This block is the core of a two-piston laboratory pump and joins its heads to its drive. Datum: the centre of its front face; y up, z forward, in mm.
- Two bronze guide sleeves are pressed in from the front at x ±30. Their bodies are 28.05 across and 46 long, with a 30 mm collar that stops on the front face. Each has a drain hole facing down at z -11.
- Each head is held by two M4 screws, 18 either side of its sleeve's axis, that reach 10 behind the front face. Pressure pushes a head off with 1,005 N.
- Two upright cheeks, 10 thick, stand against the back at x ±42. They have M5 threads at y ±27 for screws from the front, and slip holes for 3×10 dowels at (42, 18) and (-42, -18). They carry the camshaft, which must stay square to the sleeves.
- It passes a 138×121 opening.
- Salty leaks; weight counts.
- 1,200 a year.

Alignment is this block's main task: two sleeves must stand parallel to each other and square to a camshaft carried by the cheeks. So the 28 mm sleeve bores, the dowel holes and the back face, which sets the camshaft square, are milled in one set-up. The dowels are pressed 6.5 mm in and stand out 3.5 mm to locate the cheeks; the M5 screws pass through 5.5 mm holes and only clamp. One dowel a cheek is too few: the cheek can turn about it until a screw touches its hole, 0.25 mm at 45 mm or 0.3°, which tilts the camshaft's bearing. So the block has two dowel holes a cheek, at y ±18. With 0.04 mm of play in the slip holes, dowels 36 mm apart let the cheek turn only 0.04 / 36, or 0.06°. The cheeks have slip holes only at (42, 18) and (-42, -18), so their designer is asked for one more in each, at (42, -18) and (-42, 18), 3.04 mm across and 4 mm deep.

The block is 46 mm deep, as long as the sleeves, which are then held over their whole length. Each head screw pulls with 1,005 / 2 = 503 N. Over 10 mm of M4 thread, counting half its cylinder, that is 503 / (π × 4 × 10 / 2) = 8 MPa, which aluminium holds easily. Between thread and sleeve 2 mm of metal remains.

A 4 mm hole under each sleeve's drain lets leaks run out below. Aluminium 6061 weighs about 0.75 kg here, where steel would weigh 2.2. It is anodised against salt, with the fits masked. That leaves bare aluminium against bronze where the leaks run out, and salt would eat it there, so the sleeves are pressed in with a retaining compound that seals the joint.

CAD program (CadQuery, mm):

```python
"""Guide block."""

import cadquery as cq

HEAD_X = 30
BLOCK = (112, 66, 46)
GUIDE_FLOOR = 8
SLEEVE = 28
DOWEL = (3, 10)
DOWEL_IN = 6.5
CHEEK_DOWELS = [(x, y) for x in (-42, 42) for y in (-18, 18)]  # two a cheek, which could turn about one
CAGE_SCREWS = [(x, y) for x in (-42, 42) for y in (-27, 27)]
HEAD_SCREWS = [(-18, 0), (18, 0)]
POINT = 0.3  # a drill's point is 0.3 of its diameter long


def drilled(d, depth, top=0):
    """A blind hole down from top, as (diameter, z) steps."""
    return [(d, top), (d, -depth), (0, -depth - POINT * d)]


def tapped(d, pitch, thread, depth, top=0):
    return [(d, top), (d, -thread), *drilled(d - pitch, depth, -thread)]


def dowel_hole(d, depth):
    """Reamed to depth, in a drilled hole that is 1 deeper."""
    return [(d, 0), (d, -depth), *drilled(DOWEL[0] - 0.1, depth + 1, -depth)]


DOWEL_PRESS = dowel_hole(DOWEL[0], DOWEL_IN)


def turned(steps):
    """Revolves (diameter, z) steps about z."""
    points = [(0, steps[0][1]), *[(d / 2, z) for d, z in steps]]
    return cq.Workplane("XZ").polyline(points).close().revolve(360, (0, 0, 0), (0, 1, 0))


HEAD_AXES = [(HEAD_X, 0), (-HEAD_X, 0)]
HEAD_FIXINGS = [(x + dx, 0) for x, _ in HEAD_AXES for dx, _ in HEAD_SCREWS]
DRAIN_Z = -GUIDE_FLOOR - 3
BLOCK_THREAD = tapped(4, 0.7, 11, 13)

threads = turned(BLOCK_THREAD).val()
dowels = turned(DOWEL_PRESS).rotate((0, 0, 0), (1, 0, 0), 180).val()

head_holes = cq.Workplane("XY").pushPoints(HEAD_FIXINGS).eachpoint(lambda loc: threads.moved(loc))
dowel_holes = (
    cq.Workplane("XY", origin=(0, 0, -BLOCK[2]))
    .pushPoints(CHEEK_DOWELS)
    .eachpoint(lambda loc: dowels.moved(loc))
)
drains = (
    cq.Workplane("XZ", origin=(0, -BLOCK[1] / 2, DRAIN_Z))
    .pushPoints(HEAD_AXES)
    .circle(4 / 2)
    .extrude(-BLOCK[1] / 2)
)

result = (
    cq.Workplane("XY")
    .rect(*BLOCK[:2])
    .extrude(-BLOCK[2])
    .pushPoints(HEAD_AXES)
    .hole(SLEEVE)
    .cut(head_holes)
    .cut(dowel_holes)
    .pushPoints(CAGE_SCREWS)
    .hole(5.5)
    .cut(drains)
)
```
